- Sits on an open vial while a suction tube slides down through it, and lets room air in round the tube.
- Datum: tube axis at this part's underside; z up (mm).
- Tube: 8 diameter, in a polymer bush 8 × 10 × 22.
- Below the bush a loose wiper sits round the tube from z 2 to 10: a flange 14.6 across from z 8.6 up, and at most 11.8 across below it, over its rubber ring.
- Foam gasket, 24 × 15 bore × 3, glued underneath; squeezed by 0.8 on a 22 mm rim. Neighbouring vials stand at 33 pitch, equally high.
- Guide rod: 8 diameter, parallel, at x 24; bonded in. Its spring presses down with 3.4 N as the part lands on the vial, and with up to 6.7 N at the bottom of a dip.
- Air hose spigot: M5 stud 7 long, hexagon 8 across flats; the hose leaves toward the front. The stud's tip also holds the wiper in, under its flange; with the spigot out, the wiper drops free for washing.
- The part must stay on the vial while the rising tube drags it upward with 2.5 N at the wiper.
- Powder; washed often.
- 40 a year.

Washing and powder call for 316 stainless steel. Its weight, about 1.5 N, also helps to keep the gasket on the rim. The foot is milled from a block, tumbled and passivated.

The spring presses 24 mm beside the tube, so it tips the foot with 6.7 N × 24 mm = 0.16 N m. A long bush must take that, so a boss rises to 33 mm and holds the whole 22 mm bush above the wiper. The boss is 12 mm wide, which leaves a 1 mm wall round the 10 mm bore. The rod is bonded 16 mm deep in the same boss.

The base is 46 × 28 × 12 mm. A chamber of 15 mm, open below, houses the wiper and matches the gasket's bore. The air spigot enters it from the side, 30° off the front, against a spot-faced seat. The wall there is 5.5 mm thick, so the 7 mm stud reaches 1.5 mm into the chamber and keeps the wiper from falling out.

The base reaches over the next vial, but the squeezed gasket keeps it 2.2 mm above that rim.

The part in CadQuery (millimetres):

```python
"""Foot."""

import math
import cadquery as cq

LEAD_IN = 0.4
TUBE_D = 8
FOOT_ROD_X = 24
FOOT_ROD_SEAT = 17
SMALL_BUSH_OD = 10
SHOE_X = (-14, 32)
SHOE_HALF = 14
SHOE_T = 12
SHOE_H = 33
BOSS_HALF = 6
AIR_D = 15
AIR_H = 10
SPIGOT_TURN = 30
SPIGOT_SEAT = 13
SPIGOT_AF = 8
SPIGOT_HEX = 9
SPIGOT_WAY = (-math.sin(math.radians(SPIGOT_TURN)), -math.cos(math.radians(SPIGOT_TURN)), 0)
SPIGOT_AT = (SPIGOT_SEAT * SPIGOT_WAY[0], SPIGOT_SEAT * SPIGOT_WAY[1], SHOE_T / 2)

air = cq.Workplane("XY").circle(AIR_D / 2).extrude(AIR_H)
spigot = cq.Plane(origin=SPIGOT_AT, normal=SPIGOT_WAY)
spigot_seat = cq.Workplane(spigot).circle((SPIGOT_AF + 1.5) / 2).extrude(SPIGOT_HEX)
spigot_bore = cq.Workplane(spigot).circle(5 / 2).extrude(-(SPIGOT_SEAT - 2))

foot = (
    cq.Workplane("XY", origin=(SHOE_X[0], 0, 0))
    .box(SHOE_X[1] - SHOE_X[0], 2 * SHOE_HALF, SHOE_T, centered=(False, True, False))
    .faces(">Z")
    .workplane(origin=(FOOT_ROD_X / 2, 0, 0))
    .slot2D(FOOT_ROD_X + 2 * BOSS_HALF, 2 * BOSS_HALF)
    .extrude(SHOE_H - SHOE_T)
    .faces(">Z")
    .workplane(origin=(0, 0, 0))
    .cskHole(SMALL_BUSH_OD, SMALL_BUSH_OD + 2 * LEAD_IN, 90)
    .cut(air)  # air passes round the wiper into the vial
    .cut(spigot_seat)
    .cut(spigot_bore)
    .faces(">Z")
    .workplane(origin=(FOOT_ROD_X, 0, 0))
    .cskHole(TUBE_D, TUBE_D + 2 * LEAD_IN, 90, depth=SHOE_H - FOOT_ROD_SEAT)
)

result = foot
```
